The top deck of a seed-spreading drone's frame. Datum: craft's centre, nose to −y; sizes in mm. 20 a year.

- Below, M3 screws: arm blocks on the four 45° lines, radii 173 and 209, 16 to each side; spacers (±142, ±58), (±58, ±142); leg sockets (±140.4, ±18 and ±32).
- Lock plates start at radius 216 on the arm lines.
- Above, M3 threads: battery tray (±106, ±42); circuit board (±44, 83 and 123); canopy (±120.2, 128.7), (±124.5, −124.5).
- Four damper buttons for 7 mm holes in 1.5 mm sheet: (±44, −83 and −123).
- Battery plug, 18 x 40, passes at (116, 0); connector, 12 x 26, at (−120, 0), M3 at y ±17.
- Reach from above: plugs within radius 52; M4 screws at radius 135 on the arm lines.
- Wires pass up through the deck within radius 62, and at radius 112 on the rear arm line at +x.
- Landing: 275 N per leg-socket pair, sometimes tilted 5°.

The dampers fix the sheet at 1.5 mm, so strength has to come from the alloy. I estimate up to 425 MPa locally in a tilted landing, still to be tested. 6061 yields at about 240 MPa and 7075-T6 at about 500, so it is 7075, milled from sheet and anodised. A laser would leave fine cracks along the edges of this alloy, and the plate has little strength to spare for them.

The outline is an octagon 300 mm across. Tongues reach out to the arm blocks and leg sockets, and the arm tongues stop at radius 215.5, just short of the lock plates.

Sheet this thin holds only three turns of an M3 thread. The twelve threaded points are therefore 4.2 mm holes for self-clinching standoffs, which must be the hardened kind for this alloy.

A 126 mm hole in the middle gives access to the plugs and lets most of the wires through. Four 74 x 34 mm slots on the arm lines let a key reach the M4 screws, and the rear one at +x also passes the other wires. The battery plug has 1 mm of room all round and the connector 0.3 mm. The other windows save weight, with corners rounded by 5 or 8 mm.

The part in build123d (millimetres):

```python
"""Upper plate. Its underside is z = 0, 22 mm above the plane of the arms; x and y are measured from the craft's centre."""

import math
from build123d import *

ARM_PLANE = 561  # above the floor
ARM_ANGLES = (45, 135, 225, 315)  # rear left, rear right, front right, front left
CLEAR = {2.5: 2.9, 2.9: 3.2, 3: 3.4, 4: 4.5}  # clearance holes
SHEET = 1.5
PLATE_HALF, PLATE_CORNER = 150, 69  # octagon: half width, and half the length of a square side
SIDE_TONGUE_END, SIDE_TONGUE_HALF = 160, 39
SPACER_AT = [(sx * x, sy * y) for x, y in ((142, 58), (58, 142)) for sx in (1, -1) for sy in (1, -1)]
CLINCH_D = 4.2
TRAY_POST_AT = [(x, y) for x in (-106, 106) for y in (-42, 42)]
AVIONICS_Y = 103  # flight controller in front, regulator board behind
AVIONICS_HOLES = [(x, y) for x in (-44, 44) for y in (-20, 20)]
ARM_SLOT_R = 112
FOLD_R = 231  # centre to the stop face
BLOCK_W = 38
BULKHEAD = 15
BLOCK_SCREW_AT = [(x, y) for x in (-58, -22) for y in (-16, 16)]
CANOPY_SCREW_R, CANOPY_KEY = 176, 6  # the rear screws stand this far aside, so that canopy and compass go on one way only
SKID_X = 412
FOOT_DROP = 30
SKID_Z = FOOT_DROP - ARM_PLANE
LEG_Y = 25
LEG_LEAN = 25
LEAN_TAN = math.tan(math.radians(LEG_LEAN))
LEG_X = SKID_X + SKID_Z * LEAN_TAN  # where a leg crosses the plane of the arms
SOCKET_BOLT_AT = [(-24, -7), (-24, 7)]
MAIN_PLUG_X = 116
MAIN_PLUG = (18, 40)
CANOPY_PLUG_X, CANOPY_PLUG, CANOPY_PLUG_SCREW_Y = -120, (12, 26), 17
DAMPER_HOLE = 7


def polar(radius, angle, side=0):
    """x and y of a point at that radius along a direction, and side to the left of it."""
    c, s = math.cos(math.radians(angle)), math.sin(math.radians(angle))
    return radius * c - side * s, radius * s + side * c


def on_arms(points):
    """Points given along and across one arm, repeated on all four."""
    return [polar(r, angle, side) for angle in ARM_ANGLES for r, side in points]


def holes(points, d):
    """Round holes in the open sketch."""
    with Locations(*points):
        Circle(d / 2, mode=Mode.SUBTRACT)


def octagon(half, corner):
    return [(half, -corner), (half, corner), (corner, half), (-corner, half), (-half, corner), (-half, -corner), (-corner, -half), (corner, -half)]


def rounded_polygon(points, radius):
    with BuildSketch() as outline:
        Polygon(*points, align=None)
        fillet(outline.vertices(), radius)
    return outline.sketch


def plate_outline():
    """The octagon, with a tongue for each root block and for each pair of leg sockets."""
    with BuildSketch() as outline:
        Polygon(*octagon(PLATE_HALF, PLATE_CORNER), align=None)
        for angle in ARM_ANGLES[:2]:
            Rectangle(2 * (FOLD_R - BULKHEAD) - 1, BLOCK_W + 2, rotation=angle)
        Rectangle(2 * SIDE_TONGUE_END, 2 * SIDE_TONGUE_HALF)
        fillet(outline.vertices(), 3)
        holes(on_arms([(FOLD_R + x, y) for x, y in BLOCK_SCREW_AT]) + SPACER_AT, CLEAR[3])
        holes([(side * (LEG_X + x), leg + y) for side in (1, -1) for leg in (-LEG_Y, LEG_Y) for x, y in SOCKET_BOLT_AT], CLEAR[3])
    return outline.sketch


CANOPY_SCREW_AT = [polar(CANOPY_SCREW_R, angle, side) for angle, side in zip(ARM_ANGLES, (CANOPY_KEY, -CANOPY_KEY, 0, 0))]
UPPER_POST_AT = CANOPY_SCREW_AT + TRAY_POST_AT + [(x, AVIONICS_Y + y) for x, y in AVIONICS_HOLES]

with BuildPart() as plate:
    with BuildSketch():
        add(plate_outline())
        Circle(63, mode=Mode.SUBTRACT)
        with PolarLocations(ARM_SLOT_R, 4, ARM_ANGLES[0]):
            SlotOverall(74, 34, mode=Mode.SUBTRACT)  # over the speed controllers and hanger screws
        with PolarLocations(0, 2, 90):
            add(rounded_polygon([(74, -10), (74, 10), (108, 40), (136, 28), (136, -28), (108, -40)], 8), mode=Mode.SUBTRACT)
        with PolarLocations(0, 2):
            add(rounded_polygon([(74, -8), (74, 8), (98, 29), (98, -29)], 5), mode=Mode.SUBTRACT)
        with Locations((MAIN_PLUG_X, 0)):
            RectangleRounded(MAIN_PLUG[0] + 2, MAIN_PLUG[1] + 2, 3, mode=Mode.SUBTRACT)
        with Locations((CANOPY_PLUG_X, 0)):
            RectangleRounded(CANOPY_PLUG[0] + 0.6, CANOPY_PLUG[1] + 0.6, 1, mode=Mode.SUBTRACT)
        holes([(CANOPY_PLUG_X, -CANOPY_PLUG_SCREW_Y), (CANOPY_PLUG_X, CANOPY_PLUG_SCREW_Y)], CLEAR[3])
        holes(UPPER_POST_AT, CLINCH_D)
        holes([(x, y - AVIONICS_Y) for x, y in AVIONICS_HOLES], DAMPER_HOLE)
    extrude(amount=SHEET)

result = plate.part
```
